The front wall of a welding positioner's body slopes at 45 degrees and ties its two sides together. Positions run down the slope from the wall's top edge and sideways from the machine's middle. The side walls' inner faces are 571.3 mm from the middle, and the floor meets the wall 910 mm down. Inner bearing plates stand behind it, with their inner faces at 524 mm each side. When the table tilts fully, its gear ring and toothed sectors swing through the wall's plane between those plates, as far as 360 mm down. A gearbox of 158 mm radius, 296 to 424 mm to the far side, comes within 3 mm of the wall's back at 411 mm down. The 44.5 kN load may sit 305 mm off the middle, which twists the body by 13.6 kN m. We need 30 a year.

This wall has to close the body against twist and still let the gears through. I cut it from 9.53 mm mild steel, 910 x 1,143 mm, to be welded to the sides and the inner plates.

The opening is 1,048 mm wide, right up to the inner plates, and 395 mm deep, which leaves 35 mm past the gears' sweep. Beside it, a 47 mm strip stays on each side to join side wall and inner plate. Below it, more than half the slope remains as a full-width panel, and that carries the twist.

A notch 45 mm deeper, from 150 to 430 mm on the far side, takes the metal away where the gearbox comes closest. Its corners and the opening's have 10 mm radii, so that no crack starts there. The lower panel also has a drain slot of 80 x 22 mm, centred on the bottom edge, because water gathers at the floor. A slot 500 mm down would lie about 400 mm too far up the slope to drain it. On the edge it leaves a notch 80 mm wide that runs 11 mm up the slope and so stands 8 mm high over the floor. Laser cutting makes the whole outline in one operation.

CAD program (CadQuery, mm):

```python
"""Front plate."""

import math
import cadquery as cq

PLATE = 12.7
THIN = 6.35
MEDIUM = 9.53
LEG_H = 152.4
SIDE_Y = 584
CHEEK_Y = 524
INSIDE_Y = SIDE_Y - PLATE
NOSE_X = -100
FRONT_X = NOSE_X + THIN
BOTTOM_Z = LEG_H + MEDIUM
SLOPE = 712  # x + z along the 45 degree front
BEND_R = 10
FRONT_L = (SLOPE - BOTTOM_Z - FRONT_X) * math.sqrt(2)
THROAT, THROAT_NOTCH, DRAIN_SLOT = 395, (150, 430, 45), (FRONT_L, 185, 80, 22)  # openings of the front plate, down its slope; the drain is centred on the bottom edge

y0, y1, deep = THROAT_NOTCH
plate = (
    cq.Workplane("XY")
    .moveTo(FRONT_L / 2, 0)
    .rect(FRONT_L, 2 * INSIDE_Y)
    .extrude(MEDIUM)
    .moveTo(0, 0)
    .rect(2 * THROAT, 2 * CHEEK_Y)
    .cutBlind(MEDIUM)
    .moveTo(THROAT, (y0 + y1) / 2)
    .rect(2 * deep, y1 - y0)
    .cutBlind(MEDIUM)
    .edges("|Z")
    .edges(cq.selectors.BoxSelector((THROAT - 1, -INSIDE_Y, -1), (THROAT + deep + 1, INSIDE_Y, MEDIUM + 1)))
    .fillet(BEND_R)
    .moveTo(*DRAIN_SLOT[:2])
    .slot2D(*DRAIN_SLOT[2:], angle=90)
    .cutBlind(MEDIUM)
)

result = plate
```
